A drone's tail panel slides onto its stub on a carbon rod. Near the rod's outer end, its load has to pass into the panel's two thin skins.

The station is 195 mm from the panel's root. Measure y aft from the root's leading edge, z from the chord plane.
- Outer section here: leading edge at y 64.3, chord 148.3, symmetrical, 10% thick.
- Skins 0.7 mm thick.
- Rod: 8 mm across, at y 105, z 0, square to this section. It pushes up or down with about 12 N and is glued in.
- A 3 mm rod lies in the leading edge where the skins meet.
- An upright web crosses behind; its front face is at y 166.7, slanting by 8 degrees.
- The skins must keep their section between these members.
- Two to an aircraft, 300 a year; every gram in the tail counts double.

A flat profile across the panel does both jobs: it holds the section and spreads 12 N from the rod into the skins. I cut it by laser from 2 mm plywood, which is light and takes glue on its edges.

The outline follows the skins' inner faces with 0.15 mm for glue. In front it is cut off square behind the leading-edge rod. At the rear it ends at y 166.2, just ahead of the slanting web, so neither pushes the other out of place.

The rod's hole is 8.2 mm, 0.1 mm a side for glue. The rib is about 13.4 mm high there, so some 2.6 mm of wood remains above and below the hole. That is the weakest section, and ample for 12 N.

Behind the rod the rib carries little. A slot 30 mm long and 5 mm high takes out weight there, with round ends and wood left along both skins.

CAD program (build123d, mm):

```python
"""Tail rib."""

import math
from bisect import bisect
from functools import cache
from typing import NamedTuple
from build123d import *

BOND = 0.1  # glue line
SKIN_BOND = 0.15  # glue line under a formed skin
CROWN_BED = 0.13  # per cent of the chord: the glue lies thicker under the wing's deep-drawn crown
WING_SKIN = 1
TAIL_SKIN = 0.7
PLY = 3  # bulkheads, floors and spar webs
RIB = 2
FOIL_STATIONS = (0, 1.25, 5, 10, 20, 30, 40, 50, 60, 70, 80, 90, 100)  # per cent of the chord
EDGE = 0.7  # half the trailing edge's thickness


class Panel(NamedTuple):
    """A tapered flying surface: x from its root, y from the root's leading edge, z from its chord plane."""

    length: float
    root_chord: float
    end_chord: float
    sweep: float  # the leading edge's set-back at the end
    upper: tuple  # ordinates, per cent of the chord
    lower: tuple
    skin: float
    flap: float  # the control surface runs from here to the end
    hinge: float  # share of the chord
    throw: float  # degrees each way
    horn: float  # along the hinge, from the control surface's inner end
    reach: float  # from the hinge forward to the servo's axis
    tip: tuple  # rows: x, leading edge, chord, rise, roll


WING = Panel(
    1023, 268, 183, 58,
    (0, 2.2, 4.6, 6.5, 8.5, 9.3, 9.3, 8.6, 7.3, 5.55, 3.7, 1.85, 0),
    (0, 1.5, 2.6, 3.2, 3.4, 3.2, 2.82, 2.35, 1.88, 1.41, 0.94, 0.47, 0),
    WING_SKIN, 520, 0.76, 20, 100, 50,
    ((1050, 62, 178, 1, 4), (1076, 73, 167, 6, 11), (1099, 94, 145, 13, 22), (1117, 123, 116, 22, 31), (1131, 161, 78, 32, 38), (1139, 199, 40, 39, 42), (1143, 228, 11, 43, 44)),
)
TAIL_FOIL = (0, 1.6, 3.0, 3.9, 4.8, 5.0, 4.8, 4.3, 3.55, 2.7, 1.8, 0.9, 0)
TAIL = Panel(
    279, 200, 126, 92, TAIL_FOIL, TAIL_FOIL, TAIL_SKIN, 21, 0.71, 25, 37, 73,
    ((299, 99, 120, 0, 0), (315, 113, 107, 0, 0), (327, 137, 83, 0, 0), (334, 172, 48, 0, 0), (337, 208, 12, 0, 0)),
)
ROOT_RIB = 15
TIP_SPIGOT = 12
SPAR_Y, CAP_W, CAP_T = 109, 8, 1.5
SPAR_X = (3, WING.length - TIP_SPIGOT - 1)  # web and caps are let into the root rib
CAP_BED = {1: (0.6, SKIN_BOND), -1: (SKIN_BOND, SKIN_BOND)}  # glue over the upper and the lower cap, at root and tip
SPAR_LAP_Z = 6  # ribs and web are halved into each other at this height
WING_RIBS, TAIL_RIB = (100, WING.flap - 2, 780), 195
STRINGER_H, STRINGER_BED, STRINGER_START = 6, {1: 0.19, -1: SKIN_BOND}, ROOT_RIB + 0.5
NOSE_ROD_D = {WING: 4, TAIL: 3}  # lies in the leading edge's seam, and aligns both skins
TAIL_ROD_Y = 105
TAIL_ROD_D = 8
BOOM_X = 293
BOOM_RIB_W = 36
STRINGERS = {
    "Long": (WING_RIBS[2] + RIB, ((0.59, 1),)),
    "Short": (WING_RIBS[1] + RIB / 2, ((0.18, 1), (0.72, 1))),
    "Root": (BOOM_X - BOOM_RIB_W / 2 - 0.5, ((0.18, -1), (0.62, -1))),
}


def spot(place, x=0, y=0, z=0):
    """A point given in a place's own frame, as the frame round it sees it."""
    return (place * Pos(x, y, z)).position


def way(place, x=0, y=0, z=0):
    return spot(place, x, y, z) - place.position


def about(size, middle=0):
    return middle - size / 2, middle + size / 2


def through(knots, rows, t):
    """The row at t on smooth curves through the given rows."""

    def slope(i, j):
        a, b = max(i - 1, 0), min(i, len(knots) - 2)
        ha, hb = knots[a + 1] - knots[a], knots[b + 1] - knots[b]
        before, after = (rows[a + 1][j] - rows[a][j]) / ha, (rows[b + 1][j] - rows[b][j]) / hb
        return (before * hb + after * ha) / (ha + hb) if before and after else 0

    k = min(max(bisect(knots, t) - 1, 0), len(knots) - 2)
    h = knots[k + 1] - knots[k]
    s = (t - knots[k]) / h
    return [
        (1 + 2 * s) * (1 - s) ** 2 * a + s * (1 - s) ** 2 * h * slope(k, j) + s * s * (3 - 2 * s) * b + s * s * (s - 1) * h * slope(k + 1, j)
        for j, (a, b) in enumerate(zip(rows[k], rows[k + 1]))
    ]


FOIL_STEPS = 16


def planform(panel, x):
    """Leading edge and chord at x."""
    share = x / panel.length
    return panel.sweep * share, panel.root_chord + (panel.end_chord - panel.root_chord) * share


def ordinate(panel, chord, share, side):
    table = panel.upper if side > 0 else panel.lower
    per_cent = through([math.sqrt(s / 100) for s in FOIL_STATIONS], [(v,) for v in table], math.sqrt(share))[0]
    return side * (per_cent * chord / 100 + EDGE * share)


def surface(panel, x, y, side):
    """The point of the upper (1) or lower (-1) surface at x, y."""
    lead, chord = planform(panel, x)
    return Vector(x, y, ordinate(panel, chord, (y - lead) / chord, side))


def at_share(panel, x, share, side=1):
    lead, chord = planform(panel, x)
    return surface(panel, x, lead + chord * share, side)


def foil_side(panel, lead, chord, side, inset=0.0, stop=1.0, fat=1.0):
    """One side of a section in the plane x = 0, from the leading edge to the share stop of the chord."""
    point = lambda u: Vector(0, lead + chord * u * u, fat * ordinate(panel, chord, u * u, side))
    points = [Vector(0, lead + inset, 0)]
    for k in range(1, FOIL_STEPS + 1):
        u = math.sqrt(stop) * k / FOIL_STEPS
        along = (point(u) - point(u - 0.001)).normalized()
        y, z = point(u).Y + side * inset * along.Z, point(u).Z - side * inset * along.Y
        if u < 0.2 and inset > 0:  # a thick wall leaves a small round nose inside
            y, z = max(y, lead + inset + 0.3 * chord * u * u), side * max(side * z, 0.3 * side * point(u).Z)
        points.append(Vector(0, y, z))
    ends = [Vector(0, 0, points[1].Z), points[-1] * 1.5 - points[-2] * 2 + points[-3] * 0.5]
    return Edge.make_spline(points, ends, parameters=list(range(FOIL_STEPS + 1)), scale=False)


def foil(panel, lead, chord, inset=0.0, stop=1.0, fat=1.0):
    upper, lower = (foil_side(panel, lead, chord, side, inset, stop, fat) for side in (1, -1))
    return Wire([upper, Edge.make_line(upper @ 1, lower @ 1), lower])


def inner_foil(panel, x, stop, wall=0.0):
    """The section that is bonded into the skins at x."""
    bedded = tuple(v - CROWN_BED * (v / max(WING.upper)) ** 4 for v in panel.upper)
    return foil(panel._replace(upper=bedded) if panel is WING else panel, *planform(panel, x), panel.skin + SKIN_BOND + wall, stop)


@cache
def cap_line(side):
    """The ends of a spar cap's outer face: the straight line that lies closest under the skin."""
    shares = [k / 10 for k in range(11)]
    heights = [min(side * surface(WING, SPAR_X[0] + (SPAR_X[1] - SPAR_X[0]) * s, y, side).Z for y in about(CAP_W, SPAR_Y)) for s in shares]
    proud = max(heights[0] + (heights[-1] - heights[0]) * s - h for s, h in zip(shares, heights))
    return [Vector(x, SPAR_Y, side * (h - proud - WING.skin - bed)) for x, h, bed in zip(SPAR_X, (heights[0], heights[-1]), CAP_BED[side])]


def stringer_place(share, side):
    """At a stringer's root end, on the edge that is bonded to the skin: x along it, y into the wing."""
    start, end = (at_share(WING, x, share, side) for x in (STRINGER_START, WING.length))
    inward = (at_share(WING, STRINGER_START, share + 0.001, side) - start).cross(end - start) * side
    return Location(Plane(start, end - start, (end - start).cross(inward))) * Pos(0, WING_SKIN + STRINGER_BED[side], 0)


def stringer_places(*names):
    return [stringer_place(*line) for name in names for line in STRINGERS[name][1]]


@cache
def nose_rod_centre(panel, x):
    """Where the rod in the leading edge touches both skins."""
    reach = panel.skin + SKIN_BOND + NOSE_ROD_D[panel] / 2
    sides = [foil_side(panel, *planform(panel, x), side) for side in (1, -1)]
    centre = Vector(0, planform(panel, x)[0] + 2 * reach, 0)
    for _ in range(60):
        upper, lower = (side.distance_to(centre) - reach for side in sides)
        centre += Vector(0, -(upper + lower) / 2, (upper - lower) / 2)
    return centre + Vector(x, 0, 0)


def spar_notches(x):
    """A rib's cut-outs for the web and both caps, as y and z."""
    share = (x - SPAR_X[0]) / (SPAR_X[1] - SPAR_X[0])
    with BuildSketch() as notches:
        with Locations((SPAR_Y, SPAR_LAP_Z + BOND)):
            Rectangle(PLY + 2 * BOND, 30, align=(Align.CENTER, Align.MAX))
        for side in (1, -1):
            start, end = cap_line(side)
            with Locations((SPAR_Y, start.Z + (end.Z - start.Z) * share + side * (3 - CAP_T - SKIN_BOND))):
                Rectangle(CAP_W + 0.4, 6)
    return notches.sketch


def rib_notches(panel, x):
    """A rib's cut-outs for the nose rod, the spar and the stringers that pass it, as y and z."""
    with BuildSketch() as notches:
        with Locations((nose_rod_centre(panel, x).Y + NOSE_ROD_D[panel] / 2 + 0.6, 0)):
            Rectangle(20, 30, align=(Align.MAX, Align.CENTER))
        if panel is WING:
            add(spar_notches(x))
            for place in stringer_places(*(name for name, (end, _) in STRINGERS.items() if end > x)):
                inward = way(place, y=1)
                with Locations(tuple(spot(place, (x - STRINGER_START) / way(place, x=1).X))[1:]):
                    Rectangle(2 * (STRINGER_H + BOND), RIB + 0.5, rotation=math.degrees(math.atan2(inward.Z, inward.Y)))
    return notches.sketch


panel = TAIL
x = TAIL_RIB
stop = TAIL.hinge - 0.023
windows = [(118, 148, 5)]
holes = [(TAIL_ROD_Y, 0, TAIL_ROD_D)]

with BuildPart() as rib:
    extrude(Face(inner_foil(panel, x + RIB / 2, stop)), amount=RIB / 2, both=True)
    with BuildSketch(Plane.YZ):
        for y0, y1, height in windows:
            with Locations(((y0 + y1) / 2, sum(surface(panel, x, (y0 + y1) / 2, side).Z for side in (1, -1)) / 2)):
                SlotOverall(y1 - y0, height)
        for y, z, d in holes:
            with Locations((y, z)):
                Circle(d / 2 + BOND)
        add(rib_notches(panel, x))
    extrude(amount=RIB, both=True, mode=Mode.SUBTRACT)

result = rib.part
```
